This door closes a robot's control cabinet, which rides through a welding hall full of dust. The cabinet's front is 620 mm wide and 650 mm high, with lips 28 mm wide at the sides and sills 17 mm high. Datum is the middle of its lower edge, x to the right. Two hinges at heights 130 and 500 each take two M5 screws, 16 mm apart, at x = −295. A quarter-turn latch for a 20 mm square hole sits at (258, 325). Switches and a lamp with 22 mm necks sit at (−234, 555), (−234, 480) and (−234, 400), and pass through a panel screwed on the door's front at heights 40 and 610 on the same line. A snap-in grip needs 28 × 110 mm at (−100, 305). A foam seal 11.5 mm thick must be squeezed to 10. 120 doors are made a year.

The seal decides the depth. The door is a shallow pan of 2 mm DC01 sheet, 12 mm deep outside, so its inner face stands 10 mm off the cabinet when its edges touch the lips. They stop the door there, and the foam is neither crushed nor loose.

The pan is 612 × 642 mm, 4 mm inside the cabinet's outline all round. Four turned edges stiffen the sheet against the latch and the switches, without a separate frame.

All openings are cut by laser in the flat: three 22.5 mm holes for the necks, 5.5 mm holes for the hinges, the latch's square and the grip's slot. Two 6.4 mm holes take weld nuts for the panel, so its screws need nothing loose behind the door. The corners are left open between the bends. Laser and press brake need no tool of their own for 120 doors.

The part in CadQuery (millimetres):

```python
"""Upper door."""

import cadquery as cq

CLEAR = {3: 3.4, 4: 4.5, 5: 5.5, 6: 6.6, 8: 9, 10: 11, 12: 13.5, 16: 17.5}  # clearance holes
BOX_W = 620
BOX_T = 2
UPPER_H = 650
NUT_HOLE = 6.4
PANEL_Y = -234
DOOR_SCREW_Y = 295
DOOR_D = 12
DOOR_INSET = 4
HINGES = (130, 500)
LATCH_AT = (258, UPPER_H / 2)
LATCH_HOLE = 20


def slab(w, l, r, z0, z1, at=(0, 0)):
    """A plate with rounded corners."""
    return cq.Workplane("XY", origin=(*at, z0)).rect(w, l).extrude(z1 - z0).edges("|Z").fillet(r)


def fold(length, width):
    """Sheet bent square into a channel along x, open below, with an inside radius of its thickness."""
    up = (True, True, False)
    outside = cq.Workplane("XY").box(length, width, DOOR_D, centered=up).edges("|X and >Z").fillet(2 * BOX_T)
    inside = (
        cq.Workplane("XY")
        .box(length, width - 2 * BOX_T, DOOR_D - BOX_T, centered=up)
        .edges("|X and >Z")
        .fillet(BOX_T)
    )
    return outside.cut(inside)


HINGE_DOOR_SCREWS = [(-DOOR_SCREW_Y, z + v) for z in HINGES for v in (-8, 8)]


def door(height):
    """In the plane of the box's front: x across, y up, z out."""
    w, h = BOX_W - 2 * DOOR_INSET, height - 2 * DOOR_INSET
    sides = fold(h - 6 * BOX_T, w).rotate((0, 0, 0), (0, 0, 1), 90)
    return fold(w - 6 * BOX_T, h).union(sides).translate((0, height / 2, 0))


HANDLE = (28, 110)
UPPER_HANDLE = (-100, 305)
PANEL_Z, MODE_Z, ISOLATOR_Z, LAMP_Z = UPPER_H / 2, 555, 480, 400
PANEL_SCREWS = [(PANEL_Y, PANEL_Z + side * 285) for side in (-1, 1)]
PANEL_HOLES = [(PANEL_Y, z) for z in (MODE_Z, ISOLATOR_Z, LAMP_Z)]
DOOR_IN = DOOR_D - BOX_T

result = (
    door(UPPER_H)
    .cut(slab(*HANDLE, 4, DOOR_IN, DOOR_D, UPPER_HANDLE))
    .cut(slab(LATCH_HOLE, LATCH_HOLE, 4, DOOR_IN, DOOR_D, LATCH_AT))
    .copyWorkplane(cq.Workplane("XY", origin=(0, 0, DOOR_D)))
    .pushPoints(PANEL_HOLES)
    .hole(22.5, BOX_T)
    .pushPoints(PANEL_SCREWS)
    .hole(NUT_HOLE, BOX_T)
    .pushPoints(HINGE_DOOR_SCREWS)
    .hole(CLEAR[5], BOX_T)
)
```
